- One of two uprights that fix a vertical thruster in the window of an underwater vehicle's keel plate; this one stands on the starboard face.
- Datum: x from the plane of the thruster's feet, away from the thruster; y from the keel's mid-plane to starboard; z up from the thruster's nose.
- Keel: 3.42 mm thick, M4 bolts at x = 11, z = 26 and 111.
- Thruster: feet with M4 threads 7.3 deep at y = 10.5, z = 12 and 138.
- Stiffening strip on the keel above z = 156.5.
- Load: half of 10 N of thrust, up or down, acting 47 from the feet, and half of a 0.7 kg thruster.
- Always wet in use; two a year.

Two faces at right angles have to be joined, which is what a stock angle does. The forces are small: 5 N of thrust and 3.4 N of weight at 47 mm make 0.4 N m, or 3 N of pull at feet 126 apart. Room for screw heads sets the size instead.

I take 19.05 x 19.05 x 2 in 6061. The foot holes lie 8.8 from the heel, so a 7.6 mm button head clears the other leg by 3. The keel bolts at 11 keep 4 mm between the corner of a hexagon nut and the leg's edge. A 2 mm leg lets an M4 x 8 screw reach 6 into the foot.

The post is 154 long, 14 beyond each foot hole, and stops 4.5 short of the strip. It is sawn and given four 4.5 holes.

CAD program (OpenSCAD, mm):

```openscad
// Starboard thruster post. An upright angle: the leg along x lies on the keel, the leg along y carries the thruster.
//
// The origin is the heel at half length: y = 0 is the keel's starboard face, 1.71 from its mid-plane, and z = 0 lies 75 above the thruster's nose.
// LIFT_THRUSTER_Z, POST_BOLTS and POST_Z are heights from the axis of the vehicle's hull.

$fn = 96;

PLATE_T = 3.42;  // stock plate of the keel
CLEAR_4 = 4.5;  // ISO 273 clearance hole
FEET = [12, 138];
FOOT_PITCH = 10.5;
LIFT_THRUSTER_Z = -286;

// stock angle
POST_L = 154;
POST_LEG = 19.05;
POST_T = 2;
POST_BOLT_OUT = 11;
POST_BOLTS = [-175, -260];

FEET_MID = (FEET[0] + FEET[1]) / 2;
POST_Z = LIFT_THRUSTER_Z + FEET_MID;
eps = 0.1;

// The section of a stock angle with its heel at the origin.
module angle_section(w, h, wall) {
    polygon([[0, 0], [w, 0], [w, wall], [wall, wall], [wall, h], [0, h]]);
}

// A clearance hole through one leg, along +z from the leg's outer face.
module leg_hole() {
    translate([0, 0, -eps])
        cylinder(d = CLEAR_4, h = POST_T + 2 * eps);
}

difference() {
    linear_extrude(height = POST_L, center = true)
        angle_section(POST_LEG, POST_LEG, POST_T);

    // bolts to the keel
    for (z = POST_BOLTS)
        translate([POST_BOLT_OUT, 0, z - POST_Z])
            rotate([-90, 0, 0])
                leg_hole();

    // feet of the thruster
    for (z = FEET)
        translate([0, FOOT_PITCH - PLATE_T / 2, z - FEET_MID])
            rotate([0, 90, 0])
                leg_hole();
}
```
